- The large focus knob of a school microscope, turned by finger and thumb. Two on each instrument, so 60,000 a year.
- Datum: the instrument's middle plane, distances outward along the shaft.
- Shaft end: 10 mm with two flats 8.5 mm apart, from 36 to 42 mm. A round nut, 14 mm across and 2.5 thick, clamps the knob against the shaft's 13.9 mm shoulder at 36 mm. Round that shoulder lies a 22 mm thrust washer, on which the knob runs.
- Fixed parts up to 32 mm across reach out to 35 mm and must be covered. The arm's side lies at 20 mm.
- A separate fine dial, 34.5 mm across, turns just in front, from 42.6 mm outward. Its scale is read against marks on this knob.
- Torque: up to 0.12 N m.
- Dry hands, indoor use.

The knob has to reach back over fixed parts and forward round a dial, so it is a cup on both sides of one web, moulded in black ABS.

The nut clamps the 3 mm web against the shaft's shoulder. Its hole has two flats 8.65 mm apart; 0.12 N m presses on them with about 9 MPa at the edges, which ABS carries easily. The rear cup is over 38 mm wide inside and clears the 32 mm parts. Its rim ends at 24 mm, 4 mm off the arm. The front recess is 35.5 mm across and leaves the dial 0.5 mm all round.

Outside, the knob tapers from 44.6 mm at the back. Eighteen round flutes give grip; they start from nothing at the back and their floor slopes inward toward the front, so the mould draws without an undercut. Four grooves, 0.6 mm wide, in the front rim are the index marks, so one is always in sight.

The part in FreeCAD (millimetres):

```python
"""Coarse knob."""

import FreeCAD as App
import Part
from FreeCAD import Vector

HUB_Z = 36
WEB_T = 3
FLATS = 8.5
KNOB_BACK = 24
KNOB_FRONT = 44.5
DIAL_D = 34.5

ORIGIN = Vector(0, 0, 0)
Z_AXIS = Vector(0, 0, 1)


def flutes(body, count, start, end, d):
    """Round flutes about z, whose cutter's axis runs from start to end (r, z)."""
    way = Vector(end[0] - start[0], 0, end[1] - start[1])
    cutter = Part.makeCylinder(d / 2, way.Length, Vector(start[0], 0, start[1]), way)
    for i in range(count):
        body = body.cut(cutter.rotated(ORIGIN, Z_AXIS, i * 360 / count))
    return body


rim = Part.Arc(
    Vector(22.3, 0, KNOB_BACK),
    Vector(21.9, 0, 34),
    Vector(20.8, 0, KNOB_FRONT - 0.6),
).toShape()
rest = Part.makePolygon([
    Vector(20.8, 0, KNOB_FRONT - 0.6),
    Vector(20.2, 0, KNOB_FRONT),
    Vector(0, 0, KNOB_FRONT),
    Vector(0, 0, KNOB_BACK),
    Vector(22.3, 0, KNOB_BACK),
])
profile = Part.Face(Part.Wire([rim] + rest.Edges))
knob = profile.revolve(ORIGIN, Z_AXIS, 360)
knob = flutes(knob, 18, (27.3, KNOB_BACK + 1), (25, KNOB_FRONT + 1), 10)

front_recess = Part.makeCone(
    DIAL_D / 2 + 0.4,
    DIAL_D / 2 + 0.5,
    KNOB_FRONT - HUB_Z - WEB_T,
    Vector(0, 0, HUB_Z + WEB_T),
)
floor_edge = min(front_recess.Edges, key=lambda e: e.CenterOfMass.z)
front_recess = front_recess.makeFillet(0.8, [floor_edge])
back_recess = Part.makeCone(19.8, 19.1, HUB_Z - KNOB_BACK, Vector(0, 0, KNOB_BACK))
floor_edge = max(back_recess.Edges, key=lambda e: e.CenterOfMass.z)
back_recess = back_recess.makeFillet(0.8, [floor_edge])
knob = knob.cut(front_recess).cut(back_recess)

bore = Part.makeCylinder(10.15 / 2, WEB_T, Vector(0, 0, HUB_Z)).common(
    Part.makeBox(12, FLATS + 0.15, WEB_T, Vector(-6, -(FLATS + 0.15) / 2, HUB_Z))
)
knob = knob.cut(bore)

# index ticks
tick = Part.makeBox(4, 0.6, 0.5, Vector(19 - 2, -0.3, KNOB_FRONT - 0.25))
for i in range(4):
    knob = knob.cut(tick.rotated(ORIGIN, Z_AXIS, 63 + i * 90))

result = knob.removeSplitter()
Part.show(result)
```
